This hollow spindle turns the work on a tilting rotary table. Datum: the faceplate's seat, z into the head.

- The faceplate has a 55 mm spigot, 6 mm long, and eight M8 screws on a 72 mm circle.
- A 90 mm lip seal runs at z 10 to 18.
- A crossed roller bearing of 80 mm bore sits at z 22 to 38.
- A worm wheel clamps it, followed by clamp discs, all of 55 mm bore, to z 101. Sixteen M6 screws on a 67.5 mm circle hold them.
- Behind them is a fixed 58 mm bore.
- At z 126 a seal sleeve adds a 38 mm spigot and eight M4 screws on a 45 mm circle.

Bar of 30 mm passes through. Cuts press with 3,920 N, up to 67.5 mm off centre; the clamp holds 500 N m. Coolant outside, oil inside; 300 a year.

Faceplate, bearing, wheel and clamp all centre on this shaft, so it is one piece, turned from pre-hardened 42CrMo4 bar and ground on its seats. The 90 mm nose is the seal's track and is induction hardened against wear.

The step from 90 to 80 mm is the bearing's shoulder. A cut puts 3,920 N / 1,190 mm² = 3.3 MPa on it, and 11 MPa more at one edge when it presses 67.5 mm off centre. The 80 mm seat ends 0.3 mm short of the ring's rear face, so the wheel clamps the ring before it could meet the shaft. Sixteen M6 threads lie in that end face; their pull lets the ring's faces pass on the torque by friction, 500 N m / 0.042 m / 16 = 740 N of friction for each screw. At a friction of 0.1 that takes a pull of 7.4 kN each, 119 kN in all. Twelve screws tightened to 15 N m and four to 8 N m pull 12 × 12.5 + 4 × 6.7 = 177 kN. This loads the shoulder with 177 kN / 1,190 mm² = 149 MPa; with the cut it bears 163 MPa, a quarter of the steel's yield of about 650 MPa.

Behind the 55 mm seat the tail drops to 54 mm, so wheel and discs slide on freely. It clears the fixed bore by 2 mm all round.

The 35 mm bore leaves 2.5 mm round the bar. It widens to 55 mm for the faceplate and 38 mm for the sleeve.

CAD program (CadQuery, mm):

```python
"""Spindle. The faceplate's seat is at z = -60 here: the brief's z is this z plus 60."""

import math
import cadquery as cq

PITCH = {4: 0.7, 6: 1, 8: 1.25}
TAP_DRILL = {4: 3.3, 6: 5, 8: 6.8}
EDGE = 0.5
PLAY = 0.03


def polar(r, angles):
    return [(r * math.cos(math.radians(a)), r * math.sin(math.radians(a))) for a in angles]


def top(z):
    return cq.Plane(origin=(0, 0, z), xDir=(1, 0, 0), normal=(0, 0, 1))


def under(z):
    return cq.Plane(origin=(0, 0, z), xDir=(1, 0, 0), normal=(0, 0, -1))


NOSE = -60
BEARING_FRONT = -38
WHEEL_SEAT = -22.3
TAIL = 66
CORNERS = range(45, 360, 90)
WHEEL_TAPS = polar(33.75, [22.5 * k for k in range(16)])
TAIL_TAPS = polar(22.5, range(0, 360, 45))
NOSE_TAPS = polar(36, [a + b for a in CORNERS for b in (-14, 14)])

# nose 90 h7, 55 H7
OUTSIDE = [
    (90 / 2 - EDGE, NOSE),
    (90 / 2, NOSE + EDGE),
    (90 / 2, BEARING_FRONT - EDGE),
    (90 / 2 - EDGE, BEARING_FRONT),
    (80 / 2, BEARING_FRONT),
    (80 / 2, WHEEL_SEAT - EDGE),
    (80 / 2 - EDGE, WHEEL_SEAT),
    ((55 - PLAY) / 2, WHEEL_SEAT),
    ((55 - PLAY) / 2, 41),
    (54 / 2, 41),
    (54 / 2, TAIL - EDGE),
    (54 / 2 - EDGE, TAIL),
]
BORE = [
    (55 / 2 + EDGE, NOSE),
    (55 / 2, NOSE + EDGE),
    (55 / 2, -48),
    (35 / 2 + EDGE, -48),
    (35 / 2, -48 + EDGE),
    (35 / 2, 63.5 - EDGE),
    (35 / 2 + EDGE, 63.5),
    (38 / 2, 63.5),
    (38 / 2, TAIL - EDGE),
    (38 / 2 + EDGE, TAIL),
]


def tap(body, plane, points, d, depth):
    """Threaded length at the nominal diameter, with the tap drill running on two pitches."""
    face = cq.Workplane(plane)
    body = body.copyWorkplane(face).pushPoints(points).hole(d, depth)
    return body.copyWorkplane(face).pushPoints(points).hole(TAP_DRILL[d], depth + 2 * PITCH[d])


spindle = (
    cq.Workplane("XZ")
    .polyline(OUTSIDE + BORE[::-1])
    .close()
    .revolve(360, (0, 0, 0), (0, 1, 0))
)
spindle = tap(spindle, under(NOSE), NOSE_TAPS, 8, 12.5)
spindle = tap(spindle, top(WHEEL_SEAT), WHEEL_TAPS, 6, 13.5)
spindle = tap(spindle, top(TAIL), TAIL_TAPS, 4, 9)

result = spindle
```
